To lock a mixer's clamp plate, the user turns a hand knob on each of its two posts to 1.5 N m, and a strong hand may reach 2 N m. The knob is fixed to a steel stud, 6 mm across, which enters it by 16 mm and stands 20 mm out of it; the stud's tip stops 11 mm from the post's axis when locked, or 9.5 mm when parked in a groove. Measured from that axis, the collar round the post reaches 22 mm, the plate's tip, whose top is 13 mm below the stud, reaches 27 mm at most, and the knob may extend to 75 mm; it is wiped with water and 70% ethanol, and 2,000 are made a year.

Three wings reach 19 mm from the axis, so 1.5 N m takes 1,500 / 19 = 79 N at their tips, shared by thumb and two fingers. Hollows of 14 mm radius between the wings take the fingertips.

Wings of that length reach below the plate's top, which is only 13 mm below the stud. A 7 mm hub therefore carries them outward: even parked they start 9.5 + 20 + 7 = 36.5 mm from the post's axis, 9.5 mm past the plate's tip. Without the hub that gap would be 2.5 mm, and fingers could be pinched. The knob is 19 mm long in all and ends 50 mm from the post's axis when locked, well inside its limit.

Glass-filled nylon is moulded round the stud. At 2 N m the joint carries 2,000 / (2π x 3² x 16) = 2.2 MPa of shear, and its grip should be tested. Nylon does not bond to steel: on a smooth stud only shrinkage would hold it, which eases with time and damp, and the knob could spin on its stud. The stud's designer is therefore asked for a diamond knurl of 0.8 mm pitch, 6 mm over its crests, on the 16 mm inside the knob. The nylon fills the knurl, and would have to shear at the crests before the knob could spin.

Each wing is 7.5 mm wide and would sink if solid. A 3.5 mm slot from the stud's side leaves walls of about 2 mm and a closed 2.5 mm outer face that is easy to wipe. The wings' outer faces and the slots have 1° of draft, and the hub 1.6°.

CAD program (CadQuery, mm):

```python
"""Knob. Three wings, cored out from the stud's side.

The origin is on the stud's axis, at the hub's end that faces the post: 31 mm from the post's axis when locked,
29.5 mm when parked. +z points away from the post.
"""

import cadquery as cq

KNOB_R, KNOB_WING, KNOB_HUB, KNOB_HUB_L, KNOB_WING_L, KNOB_STEP_R = 19, 7.5, 11, 7, 12, 10
STUD_D = 6  # over the crests of the stud's diamond knurl, which the nylon fills
STUD_IN = 16

parting = cq.Plane.XY((0, 0, KNOB_HUB_L))

inner = cq.selectors.BoxSelector(
    (-KNOB_WING, -KNOB_WING, -1), (KNOB_WING, KNOB_WING, 1)
)
wings = (
    cq.Sketch()
    .parray(KNOB_R / 2, 0, 360, 3)
    .rect(KNOB_R, KNOB_WING)
    .reset()
    .clean()
    .vertices(-inner)
    .fillet(2.5)
    .reset()
    .vertices(inner)
    .fillet(14)
    .reset()
)
knob = (
    cq.Workplane(parting)
    .placeSketch(wings)
    .extrude(KNOB_WING_L, taper=1)
    .faces(">Z")
    .edges()
    .fillet(1)
)

steps = (
    cq.Sketch()
    .parray(KNOB_STEP_R / 2, 0, 360, 3)
    .rect(KNOB_STEP_R, KNOB_WING - 1)
    .reset()
    .clean()
)
step = cq.Workplane(parting).placeSketch(steps).extrude(2 - KNOB_HUB_L, taper=1)
hub = cq.Workplane(obj=cq.Solid.makeCone(KNOB_HUB / 2 - 0.2, KNOB_HUB / 2, KNOB_HUB_L))

pockets = (
    cq.Workplane("XY", origin=(0, 0, 2))
    .polarArray((KNOB_HUB / 2 + KNOB_R - 1.5) / 2, 0, 360, 3)
    .slot2D(KNOB_R - 2.5 - KNOB_HUB / 2, KNOB_WING - 4)
    .extrude(KNOB_HUB_L + KNOB_WING_L - 4.5, taper=1)
    .faces(">Z")
    .edges()
    .fillet(0.8)
)
bore = cq.Workplane("XY").circle(STUD_D / 2).extrude(STUD_IN)

result = knob.union(step).union(hub).cut(pockets).cut(bore)
```
